Design the spindle of a fan rotor that hangs in two ball bearings and runs at up to 15,500 rpm for five years.

All heights are from the outer face of the lower bearing, z=0. The bearings have 3 mm bores and lie at z=0 to 3 and z=12.5 to 15.5. The rotor must slide into them at assembly. A brass bush with a 2.97 mm bore, from z=15.5 to 18.8, joins the spindle to the rotor and must hold it by friction alone.

Below the lower bearing come a 0.3 mm washer and a 0.6 mm retaining clip, DIN 6799 size 2.3. They take the bearing spring's 3 N and stop the rotor from being pulled out. Another assembly begins at z=-2. Motor torque does not pass through the spindle, only bearing drag. Two go into each fan: 1,000,000 a year.

One diameter does both jobs. At 2.99 mm the shaft slips into the 3 mm bearings with 0.01 mm of play and is pressed into the 2.97 mm bush with 0.02 mm of grip. A plain cylinder can be ground centreless, which is quick and accurate at this volume. The material is 420 stainless steel, hardened so that the slip-fitted inner rings do not wear it.

The clip's groove is 2.3 mm in diameter and 0.7 mm wide, from z=-0.9 to -0.2. It gives the 0.6 mm clip 0.1 mm of room, on the side toward the bearing, so the spring seats the clip on the groove's outer wall. Beyond the groove 1 mm of shaft, end chamfer included, backs the clip. The end lies at z=-1.9, just inside the limit.

The top is flush with the bush at z=18.8. Both ends have 0.25 mm chamfers, which start the press fit and the bearings.

The part in FreeCAD (millimetres):

```python
"""Shaft."""

import FreeCAD as App
import Part
from FreeCAD import Vector

BEARING_BORE = 3
BEARING_D = 7
WASHER_T = 0.3
GROOVE_D = 2.3
GROOVE_W = 0.7
CLIP_T = 0.6
SHAFT_D, SHAFT_END, SHAFT_CHAMFER = BEARING_BORE - 0.01, -1.9, 0.25  # slides into the inner rings, which the spring holds against bush and clip
CUP_TOP = 18.2
HEAD_T = 0.6


def ring(outer_d, inner_d, z0, z1):
    outer = Part.makeCylinder(outer_d / 2, z1 - z0, Vector(0, 0, z0))
    inner = Part.makeCylinder(inner_d / 2, z1 - z0, Vector(0, 0, z0))
    return outer.cut(inner)


top = CUP_TOP + HEAD_T
body = Part.makeCylinder(SHAFT_D / 2, top - SHAFT_END, Vector(0, 0, SHAFT_END))
rims = [e for e in body.Edges if isinstance(e.Curve, Part.Circle)]
body = body.makeChamfer(SHAFT_CHAMFER, rims)
body = body.cut(ring(BEARING_D, GROOVE_D, -WASHER_T - CLIP_T, -WASHER_T - CLIP_T + GROOVE_W))

result = body
Part.show(result)
```
